Twenty times a year we need a nut that holds a pusher propeller and also closes off its hub at the rear.

An M8 x 1.25 stud stands 11.4 mm out of a washer of 16 mm outside diameter; its last millimetre is chamfered. The hub behind the washer is 26 mm across, and the nut should stay within that.

It must clamp with 1,600 N so that friction can drive the propeller. That takes about 2.6 N m of tightening. It turns at 9,500 rpm, so it has to be balanced by its shape. Field crews take the propeller off after each day's flying, with simple hand tools, in rain and dust. People walk past the parked craft: no sharp point.

Anything that spins at 9,500 rpm should be round, so I turn it from 6061-T6 bar. A 4 mm hole straight across the axis takes a steel bar for tightening and keeps the balance.

The body is 20 mm across and 28 mm long. It starts with a plain band of 8 mm, which covers the 16 mm washer, then curves to a blunt 6 mm tip.

The M8 thread is 13.5 mm deep, so the 11.4 mm stud can't bottom before the propeller is clamped. About 10 mm of full thread engages, 1.3 times the diameter, which suits aluminium. The cross hole begins 14 mm up, so the bar passes clear of the stud's end by 2.6 mm. The tapping drill runs on to 19 mm.

The part in CadQuery (millimetres):

```python
"""Spinner. The propeller's nut, drawn tight by a bar through its cross hole."""

import math
import cadquery as cq

SPINNER_D, SPINNER_L, SPINNER_BAND, SPINNER_TIP = 20, 28, 8, 6
SPINNER_THREAD, SPINNER_DRILLED, TOMMY_D, TOMMY_Z = 13.5, 19, 4, 16


def tan(degrees):
    return math.tan(math.radians(degrees))


band, tip = (SPINNER_D / 2, SPINNER_BAND), (SPINNER_TIP / 2, SPINNER_L)
part = (
    cq.Workplane("XZ")
    .moveTo(4, 0)
    .lineTo(SPINNER_D / 2, 0)
    .lineTo(*band)
    .tangentArcPoint(tip, relative=False)
    .lineTo(0, SPINNER_L)
    .lineTo(0, SPINNER_DRILLED + 3.4 / tan(59))
    .lineTo(3.4, SPINNER_DRILLED)
    .lineTo(3.4, SPINNER_THREAD)
    .lineTo(4, SPINNER_THREAD)
    .close()
    .revolve(360, (0, 0, 0), (0, 1, 0))
)
tommy = (
    cq.Workplane("YZ", origin=(0, 0, TOMMY_Z))
    .circle(TOMMY_D / 2)
    .extrude(SPINNER_D / 2, both=True)
)

result = part.cut(tommy)
```
